One rail on each side carries a wheelchair's seat and, at the front, a sliding footrest. Lengths are forward of the seat's pivot, on the rail's centre line, in mm.

- Pivot sleeve, 20.9 diameter, crosses at 0.
- Back post: its front face crosses the line at -226.8 and leans back 16.5°.
- Cross members join at -78, 118 and 232; the one at 118 holds the tilt actuator.
- Footrest: a 20 square leg slides on a line that leaves the rail's line at 331, 63° downward. From that corner, 6.35 pins cross it from front to back at 152 and 232. Fully raised, the leg's top is 58.5 from the corner, and the footrest's ears stop against the rail's end at 251.
- Lap belt bolt, M8, at -115; push-in arm buffer, 6.3 mm stem, on top at 95.
- Load: a 1,110 N rider standing 500 ahead of the pivot, shared by two rails.
- 800 a year.

The footrest leg decides the form. If the rail itself turns down at the front, its bore can guide the leg, and no separate guide is needed. Square tube of 25.4 mm with a 2 mm wall has a 21.4 mm bore, 1.4 mm over the leg.

The bend has a 90 mm centre-line radius and ends 55 mm from the corner, so the raised leg stops 3 mm short of it. A 100 mm radius would reach 61 mm and foul the leg.

A standing rider puts 555 N × 382 mm = 212 N·m into each rail at the actuator's cross member: 166 MPa, less than half of S355's yield.

The rear end is mitred at 16.5° to meet the post. Two 6.6 mm cross holes, at -190 and -78, hold the tube for that cut and vent it for coating. The 21 mm pivot hole takes the welded sleeve. The rail ends 251 mm from the corner, past both pins.

CAD program (CadQuery, mm):

```python
"""Seat rail. x runs forward from the uncut tube's rear end, 231.5 behind the seat's pivot; y is up."""

import math
import cadquery as cq


def sin(angle):
    return math.sin(math.radians(angle))


def cos(angle):
    return math.cos(math.radians(angle))


def tan(angle):
    return math.tan(math.radians(angle))


def ahead(point, angle, along, across=0):
    """The point that lies so far along a heading and so far to its left."""
    return (point[0] + along * cos(angle) - across * sin(angle), point[1] + along * sin(angle) + across * cos(angle))


TUBE = 25.4
TUBE_WALL = 2
TUBE_R = 3
HALF = TUBE / 2
BEND_R = 90
CLEAR = {4: 4.5, 5: 5.5, 6: 6.6, 8: 9, 10: 11, 12: 13.5}
SEAT_TOP = 510
SEAT_Z = SEAT_TOP - HALF
SEAT_PIVOT = (0, SEAT_Z)
KNEE_X = 331
LEG_SLOPE = 63
LEG_L = 251
LEG_PINS = (152, 232)
POST_X = -240
LEAN = 16.5
RAIL_REAR = POST_X + HALF / cos(LEAN)
CROSS_TUBES = (-78, 232)
LAP_X = -115
PIVOT_SLEEVE = 21
ARM_Z = 823
ARM_FRONT = 115
ARM_RAKE = 10
BUFFER_H = 8
ARM_LOW = SEAT_TOP + BUFFER_H + HALF + BEND_R  # height of the centre of the armrest's lower bend, which rests on the buffer
ARM_DROP = (ARM_Z - BEND_R - ARM_LOW) / cos(ARM_RAKE)
BUFFER_X = ARM_FRONT - ARM_DROP * sin(ARM_RAKE)


def bent_bar(size, radius, path):
    """A square bar with rounded corners along a path that starts along +x."""
    flat = size - 2 * radius
    return cq.Workplane("YZ").rect(flat, flat).offset2D(radius).sweep(path)


KNEE_CUT = BEND_R * tan(LEG_SLOPE / 2)
RAIL_BLANK = RAIL_REAR - HALF * tan(LEAN) - 1  # where the tube starts before its end is mitred
BUFFER_HOLE, RAIL_HOLES = 6, (-190, CROSS_TUBES[0])  # they hold it for the mitre, and vent it and the cross tube

knee = (KNEE_X - RAIL_BLANK, 0)
centre_line = (
    cq.Workplane("XY")
    .moveTo(0, 0)
    .lineTo(knee[0] - KNEE_CUT, 0)
    .tangentArcPoint(ahead(knee, -LEG_SLOPE, KNEE_CUT), relative=False)
    .lineTo(*ahead(knee, -LEG_SLOPE, LEG_L))
    .wire()
)
rail = bent_bar(TUBE, TUBE_R, centre_line).cut(
    bent_bar(TUBE - 2 * TUBE_WALL, TUBE_R - TUBE_WALL, centre_line)
)

# the mitre at the rear end
mitre_x = RAIL_REAR - RAIL_BLANK
rail = rail.cut(
    cq.Workplane("XY")
    .polyline([
        (-TUBE, -TUBE),
        (mitre_x + TUBE * tan(LEAN), -TUBE),
        (mitre_x - TUBE * tan(LEAN), TUBE),
        (-TUBE, TUBE),
    ])
    .close()
    .extrude(TUBE, both=True)
)

# holes across the rail
for d, x in [(PIVOT_SLEEVE, SEAT_PIVOT[0]), (CLEAR[8], LAP_X)] + [(CLEAR[6], x) for x in RAIL_HOLES]:
    rail = rail.cut(
        cq.Workplane("XY").center(x - RAIL_BLANK, 0).circle(d / 2).extrude(TUBE, both=True)
    )

# the buffer's hole, in the top wall only
rail = rail.cut(
    cq.Workplane("XZ").center(BUFFER_X - RAIL_BLANK, 0).circle(BUFFER_HOLE / 2).extrude(-TUBE)
)

# pin holes through the leg
leg = cq.Plane(
    origin=(knee[0], knee[1], 0),
    xDir=(cos(LEG_SLOPE), -sin(LEG_SLOPE), 0),
    normal=(sin(LEG_SLOPE), cos(LEG_SLOPE), 0),
)
rail = rail.cut(
    cq.Workplane(leg)
    .pushPoints([(s, 0) for s in LEG_PINS])
    .circle(CLEAR[6] / 2)
    .extrude(TUBE, both=True)
)

result = rail
```
